In a tracked robot, four batteries stand on 3 mm rubber mats on a tray of 3 mm aluminium 5052, and a removable, foam-lined bar across their tops keeps them down; the mats end 8 mm short of the posts; two posts hold that bar. Measured from the tray's upper face, the bar's underside is 173 mm up, and it has a 6.6 mm hole over each post; the posts stand in an aisle 14 mm wide between the batteries. If the robot tumbles, the worse-placed post is pulled upward with 640 N, and 40 posts are needed a year.

The post has to fit a 14 mm aisle and hold a light pull, so plain 12 mm round bar does it, with 1 mm free on each side. It is sawn to 173 mm, and the only other work is a thread in its top end.

I choose 6061-T6 because it can be welded to the aluminium tray, which leaves no nut under the batteries. The weld round its foot is a fillet of 3 mm at most, so that it stays below the batteries' undersides. The bar's 6.6 mm hole suits an M6 screw. Its thread is 14 mm deep, over twice the diameter, since the bar comes off at each battery change and aluminium threads wear. The drill goes to 17 mm to give the tap room.

Round the thread 85 mm² remain, so 640 N makes 7.5 MPa. Even metal softened by the weld bears that easily.

The model, in CadQuery:

```python
"""Battery post. It stands on the tray's upper face, which lies at z = 127 here."""

import cadquery as cq

COARSE = {3: 0.5, 4: 0.7, 5: 0.8, 6: 1, 8: 1.25, 10: 1.5, 12: 1.75}
BATTERY = (181, 77, 163)
TRAY_Z = 127
PAD = 3
BAR_PAD = 10
BATTERY_TOP = TRAY_Z + PAD + BATTERY[2]
BAR_Z = BATTERY_TOP + 0.7 * BAR_PAD  # the bar squeezes its foam by 30%


def tap(body, m, depth):
    """Blind tapped hole in the top face, drilled three pitches deeper."""
    return (
        body.faces(">Z").workplane()
        .hole(m, depth)
        .faces(">Z").workplane()
        .hole(round(m - COARSE[m] + 0.01, 1), depth + 3 * COARSE[m])
    )


piece = cq.Workplane("XY", origin=(0, 0, TRAY_Z)).circle(12 / 2).extrude(BAR_Z - TRAY_Z)
piece = tap(piece, 6, 14)

result = piece
```
